- Carries the burner's controls at the front edge of a steel deck and closes the opening there.
- Datum: where the deck's top and front faces meet, at the opening's middle.
- Opening: 158 mm wide, 115 mm back along the top, 76 mm down the front. The deck's bend has an outside radius of 6 mm.
- M5 screw holes in the deck at x = ±94: on top, 21 and 128 mm back; in front, 24 and 68 mm down. The top four also hold a box below.
- Facing the user: breaker (M10 neck), toggle switch (M12), thermostat (6 mm spindle, two M4 screws 28 mm apart, 44 mm knob), two M8 lamps.
- Inside, hung from the top: a relay with M5 ears 44 mm apart, and an earth screw.
- A row of holes for spray nozzles begins at x = 148.
- Gloved hands, rain. 1,000 a year.

The opening runs over the deck's edge, so the panel is an angle that covers both faces. It is 2 mm mild steel, laser cut, bent once and powder coated. All controls can be fitted and wired on the bench before it goes on from the front.

At 208 mm wide it overlaps the opening by 25 mm on each side. It reaches 12 mm below the opening in front and 22 mm behind it on top. The bend's 2 mm inside radius clears the deck's rounder edge. There is no gasket, so the overlap only sheds rain.

The controls stand in one row, 50 mm below the deck's top. The thermostat is in the middle, with breaker and switch at x = -63 and -38 and the lamps at 38 and 63. That leaves at least 8 mm between the knob and its neighbours. The relay and earth screw hang from the top part. The free outer corners are rounded to 4 mm.

The part in FreeCAD (millimetres):

```python
"""Control panel.

x = 0 is the opening's middle and z = 0 the deck's top, but the deck's front face lies at y = -303; y points to the back.
The heights among the constants count from the floor, 314 below the deck's top.
"""

import FreeCAD as App
import Part
from FreeCAD import Vector

SIDES = (-1, 1)
SHEET = 2
DECK_Z = 314
DECK_FRONT = -303
PANEL_W = 208
PANEL_BACK = -166
PANEL_LOW = 226
CONTROL_Z = 264
BREAKER_X, TOGGLE_X, LAMP_X, THERMOSTAT_SCREW = -63, -38, (38, 63), 14
PANEL_TOP_SCREWS = [(i * 94, y) for i in SIDES for y in (-282, -175)]
PANEL_FRONT_SCREWS = [(i * 94, z) for i in SIDES for z in (246, 290)]
RELAY_AT, RELAY_SCREW, EARTH_SCREW = (-46, -206), 22, (53, -231)


def moved(spots, by):
    return [(x + by[0], y + by[1]) for x, y in spots]


def edge_at(shape, point):
    return min(shape.Edges, key=lambda e: e.CenterOfMass.distanceToPoint(point))


PANEL_HOLES = [(10.2, BREAKER_X), (12.2, TOGGLE_X), (10, 0), (4.5, -THERMOSTAT_SCREW), (4.5, THERMOSTAT_SCREW), *[(8.2, x) for x in LAMP_X]]
PANEL_PART_SCREWS = [*moved([(-RELAY_SCREW, 0), (RELAY_SCREW, 0)], RELAY_AT), EARTH_SCREW]

front = DECK_FRONT - SHEET
low = PANEL_LOW - DECK_Z

# folded sheet; the inside radius is one thickness
profile = [
    (front, low),
    (front, SHEET),
    (PANEL_BACK, SHEET),
    (PANEL_BACK, 0),
    (DECK_FRONT, 0),
    (DECK_FRONT, low),
]
points = [Vector(-PANEL_W / 2, y, z) for y, z in profile]
part = Part.Face(Part.makePolygon(points + points[:1])).extrude(Vector(PANEL_W, 0, 0))
part = part.makeFillet(2 * SHEET, [edge_at(part, Vector(0, front, SHEET))])
part = part.makeFillet(SHEET, [edge_at(part, Vector(0, DECK_FRONT, 0))])

# only the edges across the sheet at its four corners are one thickness long
corners = [e for e in part.Edges if abs(e.Length - SHEET) < 1e-4]
part = part.makeFillet(4, corners)

holes = [
    Part.makeCylinder(5.5 / 2, SHEET, Vector(x, y, 0))
    for x, y in PANEL_TOP_SCREWS + PANEL_PART_SCREWS
]
for d, x, z in [*[(d, x, CONTROL_Z) for d, x in PANEL_HOLES], *[(5.8, *at) for at in PANEL_FRONT_SCREWS]]:
    holes.append(Part.makeCylinder(d / 2, SHEET, Vector(x, front, z - DECK_Z), Vector(0, 1, 0)))

result = part.cut(holes)
Part.show(result)
```
